A tilting equipment tray hangs on two of these pivots, each driven by a servo.
- Datum: the outer face of the tray's 2 mm wall, which has a 7 mm reamed hole on the axis.
- Bronze bush: 25 mm bore, from 6.5 to 14.5 mm out from the datum. Its flange faces the tray and is 32 mm across.
- Servo horn: a disc 20 mm across and 4 mm thick, with four M3 threads on a 14 mm circle. It lies from 5 to 9 mm out, and its hub points outward. It can slide on the servo's shaft.
- The servo's case begins 15 mm out.
- Loads: 2.4 N m of torque at stall, 50 N radial; the bush must also take the end load.
- Travel: 39°, back and forth, in dust.
- Needed: 40 a year.

The weight should go into the bush and only torque into the servo, so I put the horn inside the journal. The journal is 24.9 mm across with a 20 mm pocket for the horn, which leaves a 2.45 mm wall.

A 28 mm collar, 6.1 mm long, faces the bush's flange with 0.4 mm of end play. It takes the end load, since the horn is free to slide. The journal ends 14 mm out, 1 mm short of the servo's case.

The pocket's floor is 5 mm thick. Four screws pass from inside the tray through wall and floor into the horn and clamp all three. At stall each carries 2.4 / (4 × 0.007) = 86 N. A 6.95 mm pilot, 1.8 mm long, centres the piece and stays within the 2 mm wall.

It is turned from 6061, with journal and pocket in one chucking. Hard anodising gives the soft alloy a surface that can run in bronze.

CAD program (FreeCAD, mm):

```python
"""Trunnion."""

import math

import FreeCAD as App
import Part
from FreeCAD import Vector

Z = Vector(0, 0, 1)
EDGE = 0.3  # lead-in chamfer
CLEAR = {2: 2.4, 2.5: 2.9, 3: 3.4, 4: 4.5, 5: 5.5}
RUN = 0.05
BUSH_BORE = 25
BUSH_PLAY = 0.1
TRUNNION_LENGTH = 14
TRUNNION_COLLAR = 6.1  # leaves 0.4 of end play a side
TRUNNION_COLLAR_D = 28
TRUNNION_WEB = 5  # the horn floats 1 each way on its spline, so the bushes take all end load
PILOT_D = 7
PILOT_LENGTH = 1.8
DISC_D = 20  # the pitch servo's round horn
DISC_PCD = 14


def polar(radius, angle):
    return radius * math.cos(math.radians(angle)), radius * math.sin(math.radians(angle))


def ring_of(count, diameter, start=0):
    return [polar(diameter / 2, start + 360 * k / count) for k in range(count)]


def turned(profile):
    """Revolves corners (diameter, z) about z."""
    points = [Vector(d / 2, 0, z) for d, z in profile]
    face = Part.Face(Part.makePolygon(points + points[:1]))
    return face.revolve(Vector(0, 0, 0), Z, 360)


def seat(diameter, shoulder, end):
    """A diameter from a shoulder to its chamfered end."""
    return [(diameter, shoulder), (diameter, end - math.copysign(EDGE, end - shoulder)), (diameter - 2 * EDGE, end)]


TRUNNION_OUTSIDE = [*reversed(seat(PILOT_D - RUN, 0, -PILOT_LENGTH)), (TRUNNION_COLLAR_D, 0), (TRUNNION_COLLAR_D, TRUNNION_COLLAR),
                    *seat(BUSH_BORE - BUSH_PLAY, TRUNNION_COLLAR, TRUNNION_LENGTH)]
TRUNNION_POCKET = [(DISC_D + 2 * EDGE, TRUNNION_LENGTH), (DISC_D, TRUNNION_LENGTH - EDGE), (DISC_D, TRUNNION_WEB)]
DISC_SCREWS = ring_of(4, DISC_PCD, 45)
TRUNNION_HOLES = [Part.makeCylinder(CLEAR[3] / 2, TRUNNION_WEB, Vector(x, y, 0)) for x, y in DISC_SCREWS]

trunnion = turned([(0, -PILOT_LENGTH), *TRUNNION_OUTSIDE, *TRUNNION_POCKET, (0, TRUNNION_WEB)])
trunnion = trunnion.cut(TRUNNION_HOLES)

result = trunnion
Part.show(result)
```
